Drive wheel for a robot vacuum, without its tyre. A soft tyre, 16 mm wide with a bore of 44.4 mm, is stretched over it and must stay on by its own tension.

Measure from the tyre's inboard edge, outward. The steel axle comes from the outboard side. It has a knurled end, 3.6 mm with 3.75 over the knurl, from 1.8 to 10.8 mm, and then a 4 mm shoulder. A bearing boss about 9 mm across reaches in from the gear case and ends at 11.0. The case's flat face is at 17, and the chassis wall is 1.5 mm inboard of the tyre.

The wheel carries 5 N, or 15 N if the robot is set down on it, and up to 0.2 N m when jammed. It runs at 87 rpm among hair and dust. We'll use 100,000 a year.

With 0.2 N m at most, a moulded ABS wheel pressed straight onto the knurl is enough: 0.2 / 0.0018 = 111 N, spread over π x 3.6 x 9 = 102 mm², shears the plastic at about 1 MPa. The hole is 3.54 mm and blind, so the inboard face stays closed.

The bearing boss needs room inside the wheel, and that shapes the section. The hub is only 10.8 mm long and stands in a hollow about 28 mm across, open outboard. This brings the bearing under the tyre and shortens the overhang.

From the hollow's wall a disc at the outboard edge runs out to the rim, so the section folds back and forth with walls of about 1.7 to 1.8 mm. It is stiff without a thick lump, and both mould halves draw. Six ribs tie hub to wall. The rim is about 45.2 to 45.5 mm across, which stretches the tyre by roughly 2%.

The part in build123d (millimetres):

```python
"""Wheel."""

from math import copysign, radians, tan
from build123d import *

ADD = Mode.ADD
CUT = Mode.SUBTRACT
DRAFT, LEAD_IN = 0.6, 0.3
TYRE_W = 16
TYRE_BORE = 45.2  # as stretched on the rim; 44.4 when free
WHEEL_SEAT_D = 3.6  # the axle's end; 3.75 over its knurl, so that it passes the 4 mm bearings in the gear case
HUB_L = 10.8


def outline(points, radius=0):
    """A polygon with rounded corners; a third number gives a corner its own radius."""
    with BuildSketch() as sketch:
        Polygon(*[p[:2] for p in points], align=None)
        for x, y, *own in points:
            if corner := own[0] if own else radius:
                fillet(sketch.vertices().sort_by_distance((x, y, 0))[0], corner)
    return sketch.sketch


def panel(x0, x1, y0, y1, radius=0):
    return outline([(x0, y0), (x1, y0), (x1, y1), (x0, y1)], radius)


def pad(length, width, radius=0, at=(0, 0)):
    return panel(at[0] - length / 2, at[0] + length / 2, at[1] - width / 2, at[1] + width / 2, radius)


def drafted(sketch, z0, z1, angle=DRAFT, radius=0):
    """The sketch drawn from z0 to z1, as a solid of its own; radius rounds its edges at z1."""
    way = (0, 0, 1 if z1 > z0 else -1)
    with BuildPart() as part:
        extrude(Plane.XY.offset(z0) * sketch, abs(z1 - z0), dir=way)
        if angle:
            draft([f for f in part.faces() if abs(f.normal_at().Z) < 0.5], Plane((0, 0, z0), z_dir=way), angle)
        if radius:
            fillet(part.faces().sort_by(Axis((0, 0, 0), way))[-1].edges(), radius)
    return part.part


def prism(sketch, z0, z1, mode=ADD, angle=DRAFT, radius=0):
    add(drafted(sketch, z0, z1, angle, radius), mode=mode)


def revolved(points, arc=360, start=0):
    """A profile of (r, z) turned about z, as a solid of its own."""
    with BuildPart() as part:
        revolve(Rot(0, 0, start) * (Plane.XZ * outline(points)), Axis.Z, arc)
    return part.part


def turned(points, mode=ADD, arc=360, start=0):
    add(revolved(points, arc, start), mode=mode)


def bore(d, z0, z1, angle=0):
    """A hole from its mouth at z0, with a lead-in."""
    turned([(0, z0), (d / 2 + LEAD_IN, z0), (d / 2, z0 + copysign(LEAD_IN, z1 - z0)), (d / 2 - abs(z1 - z0) * tan(radians(angle)), z1), (0, z1)], CUT)


r, t = TYRE_BORE / 2, 1.8
with BuildPart() as wheel:
    turned([(0, 0), (15.6, 0, 1), (15.9, TYRE_W - t, t / 2), (r - t, TYRE_W - t, t / 2), (r - t + 0.15, 0), (r + 0.17, 0), (r + 0.02, TYRE_W, 0.5), (14.2, TYRE_W, 0.8), (13.9, t, t / 2), (4.1, t, t / 2), (4, HUB_L), (0, HUB_L)])
    with PolarLocations(9, 6):
        prism(pad(10.6, 1.3), t - 0.5, HUB_L - 2)
    bore(WHEEL_SEAT_D - 0.06, HUB_L, t)

result = wheel.part
```
